A camera mast hinges above a vehicle's deck, and this part ties its hinge supports and the feet of its two actuators together. From the point below the hinge axis, x forward, two supports take M3 screws at x = ±13.5, y = ±14.5 and 3 mm dowels at x = ±8.5, y = ±14.5; the actuator feet take M4 screws at (-54.3, ±31) and dowels at (-54.3, ±25), a stop post takes an M3 screw at (-33.2, 0), and the deck, 6 mm below on spacers 8 mm across, takes M4 screws at (14, 0), (-29, ±13) and (-54, ±17). Each actuator can press down with 80 N while the supports pull up with 160 N together, the room is x = -75 to 45 and y = ±50, the air is damp, and 40 are built a year.

All the interfaces lie in one plane, so a flat plate will do: 3 mm aluminium 6061-T6, laser cut. The dowel holes are finished to 2.98 mm, so that the 3 mm dowels press in and fix where the hinge and feet stand.

The outline is a T. A leg 40 mm wide carries the hinge supports, and a cross bar 82 mm wide reaches out to the actuator feet.

The bar is the critical place. Each foot overhangs its nearest deck screw by 14 mm: 80 N × 14 mm = 1,120 N mm. Counting the bar alone, the holes there leave 15 mm of width, which gives about 50 MPa. That is well inside what 6061-T6 bears.

Two 12 mm bores each have a ring of eight 3.4 mm holes, and one hole of the rear ring takes the stop post. Six more free holes lie along the bar.

The part in build123d (millimetres):

```python
"""Base plate, its underside on z = 0. The hinge axis lies above x = 81; the cheeks are its supports, and the clevises are the actuators' feet."""

from build123d import *

PLATE = 3
SHOULDER_X = 81
BASE_LEG = (42, 101, 40)  # from x, to x, width
BASE_BAR = (19, 82)  # from x, width
BASE_HOLES = [(95, 0), (52, -13), (52, 13), (27, -17), (27, 17)]
BASE_PATTERNS = [38, 76]
BASE_SPARES = [(36.5, s * y) for s in (-1, 1) for y in (18, 26, 34)]  # free holes along the cross bar
PATTERN_R = 9.8  # hub pattern: holes on a 19.6 circle
PATTERN_BORE = 12
CHEEK = (36, 11, 7)
CHEEK_IN = 11
CHEEK_SCREW = 13.5
DOWEL = (3, 8)  # two line up each cheek, and one squares each clevis
CHEEK_DOWEL = 8.5
CLEVIS_DOWEL = 6
FOOT_X = 26.7
STRUT_Y = 31  # the two shoulder actuators
CLEAR = {3: 3.4, 4: 4.5}
PRESS = 0.01  # taken off the radius of a dowel hole, so that the dowel presses in
CHEEK_HOLES = [(SHOULDER_X + x, s * (CHEEK_IN + CHEEK[2] / 2)) for s in (-1, 1) for x in (-CHEEK_SCREW, CHEEK_SCREW)]
CLEVIS_HOLES = [(FOOT_X, -STRUT_Y), (FOOT_X, STRUT_Y)]
DOWEL_HOLES = [(SHOULDER_X + x, y) for _, y in CHEEK_HOLES[::2] for x in (-CHEEK_DOWEL, CHEEK_DOWEL)] + [(FOOT_X, s * (STRUT_Y - CLEVIS_DOWEL)) for s in (-1, 1)]
DOWEL_SEAT = DOWEL[0] - 2 * PRESS

start, end, wide = BASE_LEG
with BuildPart() as plate:
    with BuildSketch() as outline:
        with Locations((start, 0)):
            Rectangle(end - start, wide, align=(Align.MIN, Align.CENTER))
            Rectangle(start - BASE_BAR[0], BASE_BAR[1], align=(Align.MAX, Align.CENTER))
        fillet(outline.vertices(), 3)
    extrude(amount=PLATE)
    with Locations(*[(x, 0) for x in BASE_PATTERNS]):
        Hole(PATTERN_BORE / 2)
        with PolarLocations(PATTERN_R, 8):
            Hole(CLEAR[3] / 2)
    with Locations(*BASE_HOLES, *CLEVIS_HOLES):
        Hole(CLEAR[4] / 2)
    with Locations(*CHEEK_HOLES, *BASE_SPARES):
        Hole(CLEAR[3] / 2)
    with Locations(*DOWEL_HOLES):
        Hole(DOWEL_SEAT / 2)

result = plate.part
```
